For transport, a spraying helicopter's two spray arms, 20 × 1 mm aluminium tubes hinged about 660 mm away, swing back under the tail boom. One part must catch and hold both, with no loose pieces and no tools. It is screwed to a flat face square to the boom by two M3 screws, 5.5 mm either side of the centre and 23 mm below the boom's axis. The boom, 35 mm in diameter, runs on past this face, and the part must clear it. At this face the stowed arms' axes lie 42 mm either side and 46 mm below the boom's axis. Each arrives from outside and can flex upward by a few millimetres. The part vibrates in flight and gets wet with spray; 200 a year.

The arms can flex, so the hook itself need not move: a flat plate with two fixed troughs is enough. Each trough is a rounded V under the tube at 42 mm out and 46 mm down. Its outer lip peaks at 51.5 mm down, while the arm's underside arrives at about 56.4 mm, so the arm rides up a ramp, springs 5 mm over the lip and drops in.

Bending a 20 × 1 mm tube by 5 mm over this length takes about 10 N. On the hook's leg, 6.9 mm wide at the top, that gives 10 × 43 / 24 mm³ = 18 MPa.

The plate is 3.04 mm 7075 sheet, a strong alloy for slim legs that vibrate. Both hooks and two 3.4 mm screw holes come from one laser-cut outline. The tubes, of 10 mm radius, rest on the troughs' straight flanks, clear of the 5 mm corners between them. The cut edges there are drawn sharp and would scratch the tubes, so along troughs, lips and ramps they must be rounded by about 0.3 mm on both faces before anodising. Anodising resists the spray.

The part in CadQuery (millimetres):

```python
"""Arm hook."""

import cadquery as cq

HOOK_T = 3.04
HOOK_SCREWS = [(-5.5, -23), (5.5, -23)]
CLEAR = {3: 3.4, 4: 4.5, 5: 5.5, 6: 6.6}


def outline(*corners):
    """A plate HOOK_T thick through (x, y, corner radius)."""
    plate = cq.Workplane("XY").polyline([c[:2] for c in corners]).close().extrude(HOOK_T)
    for x, y, radius in corners:
        corner = cq.selectors.NearestToPointSelector((x, y, HOOK_T / 2))
        plate = plate.edges("|Z").edges(corner).fillet(radius)
    return plate


def both_sides(corners):
    return [*corners, *[(-c[0], *c[1:]) for c in corners[::-1]]]


# a folding spray arm rides up the tip's ramp, springs 5 mm over it and drops into the trough
half = [(10.5, -18, 2), (10.5, -26, 3), (41.5, -60.5, 5), (53, -51, 2), (63, -58, 1), (60.5, -61.5, 1), (53, -57, 2), (41, -67.5, 7), (3, -28, 2)]
hook = (
    outline(*both_sides(half))
    .faces(">Z")
    .workplane(origin=(0, 0, 0))
    .pushPoints(HOOK_SCREWS)
    .hole(CLEAR[3])
)

result = hook
```
